Job: the housing behind a robot's base in which the cables end. Origin is the centre of its back wall's outer face; x right, y up, seen from behind the robot.

The back wall is screwed to a duct by four M6 on 82 × 70, centred at y = -30 round a 64 × 56 cable opening with 12 mm corners. An M5 earth screw passes at (41, -13).

A 130 × 162 connector plate, 1.3 kg with its connectors, closes the open side. It stands on four M4 spacers, 50 long, on 112 × 144. A foam seal pressed to 2.7 mm lies between plate and walls.

Inside go a circuit board on four press-in posts (4.2 mm holes, 56 × 36 about (-25, 37)) and an M5 earth stud at (46, -30). A 96 × 44 battery door, on two M4 screws 84 apart, sits on the left wall, centred at y = 28 and 26 from the back. IP54, 300 a year.

Three hundred a year suits a laser-cut blank and a press brake. The box is a cross of 1.52 mm DC01 with its four arms folded up into a tray of 130 × 162, the plate's own outline, then painted. Masks keep a spot of 12 mm bare round the earth screw and the four M6, on both faces of the back wall, and round the earth stud on the inside: paint there would insulate the earth terminals and creep under the screws.

The spacers carry the plate, so the walls only have to meet the foam: 50 + 1.52 - 2.7 makes them 48.8 high. Each arm stops 3 mm short of the corner, which leaves room for the bends. The open corners are filled with sealant.

All holes are cut in the flat. Those for the spacers keep 3.7 mm from the start of the bends, so folding does not pull them oval. The battery window is 70 × 34 and leaves a rim for the door's seal. Sheet this thin holds no useful M4 thread, so the door's two holes are 5.4 mm, for clinch nuts.

The part in CadQuery (millimetres):

```python
"""Box."""

import cadquery as cq

CLEAR = {3: 3.4, 4: 4.5, 5: 5.5, 6: 6.6, 8: 9.0, 10: 11.0, 12: 13.5}


def corners_of(w, h, x=0.0, y=0.0):
    return [(x + i * w / 2, y + j * h / 2) for i, j in ((1, 1), (-1, 1), (-1, -1), (1, -1))]


DUCT_WAY = (64, 56, 78)  # width, height, middle
DUCT_TAPS = corners_of(82, 70)
DUCT_EARTH = (-41, -17)
BOX_WIDTH, BOX_HEIGHT, BOX_MIDDLE = 130, 162, 108
BOX_SHEET, BOX_BEND, BOX_FOAM = 1.52, 1.5, 2.7
DUCT_DROP = DUCT_WAY[2] - BOX_MIDDLE
BOX_BOLTS = [(x, y + DUCT_DROP) for x, y in DUCT_TAPS]
PILLARS, PILLAR_LENGTH = corners_of(112, 144), 50  # hold the connector plate
BOX_DEPTH = PILLAR_LENGTH + BOX_SHEET - BOX_FOAM
BOARD_POSTS = corners_of(56, 36, -25, 37)
STANDOFF_D, CLINCH_NUT_SHANK = 4.2, 5.4
DOOR_WINDOW, DOOR_BOLTS = (70, 34), [(-42, 0), (42, 0)]  # the battery comes out on it
DOOR_FRAME = cq.Plane(origin=(-BOX_WIDTH / 2, 28, 26), xDir=(0, 1, 0), normal=(-1, 0, 0))
EARTH_STUD_AT, EARTH_STUD_D = (46, -30), 5
EARTH_BOND = (-DUCT_EARTH[0], DUCT_DROP - DUCT_EARTH[1])


def bent_strip(size, width, plane):
    """A strip bent up at both ends, size across its outer faces."""
    x, outer = size / 2, BOX_BEND + BOX_SHEET
    return (
        cq.Workplane(plane)
        .moveTo(-x, BOX_DEPTH)
        .lineTo(-x, outer)
        .tangentArcPoint((outer, -outer))
        .lineTo(x - outer, 0)
        .tangentArcPoint((outer, outer))
        .lineTo(x, BOX_DEPTH)
        .lineTo(x - BOX_SHEET, BOX_DEPTH)
        .lineTo(x - BOX_SHEET, outer)
        .tangentArcPoint((-BOX_BEND, -BOX_BEND))
        .lineTo(-x + outer, BOX_SHEET)
        .tangentArcPoint((-BOX_BEND, BOX_BEND))
        .lineTo(-x + BOX_SHEET, BOX_DEPTH)
        .close()
        .extrude(width / 2, both=True)
    )


BOX_FLAT = [size - 2 * (BOX_SHEET + BOX_BEND) for size in (BOX_WIDTH, BOX_HEIGHT)]
BOX_HOLES = [
    (CLEAR[6], BOX_BOLTS),
    (CLEAR[4], PILLARS),
    (STANDOFF_D, BOARD_POSTS),
    (EARTH_STUD_D, [EARTH_STUD_AT]),
    (CLEAR[5], [EARTH_BOND]),
]

part = bent_strip(BOX_WIDTH, BOX_FLAT[1], "XZ").union(bent_strip(BOX_HEIGHT, BOX_FLAT[0], "YZ"))

# the duct's way and the holes in the floor
floor = cq.Workplane("XY", origin=(0, 0, -1))
part = part.cut(floor.center(0, DUCT_DROP).rect(*DUCT_WAY[:2]).extrude(4).edges("|Z").fillet(12))
for d, spots in BOX_HOLES:
    part = part.cut(floor.pushPoints(spots).circle(d / 2).extrude(4))

# the battery door's window and clinch nuts
door = cq.Workplane(DOOR_FRAME).workplane(offset=-3)
part = part.cut(door.rect(*DOOR_WINDOW).extrude(4).edges("|X").fillet(4))
part = part.cut(door.pushPoints(DOOR_BOLTS).circle(CLINCH_NUT_SHANK / 2).extrude(4))

result = part
```
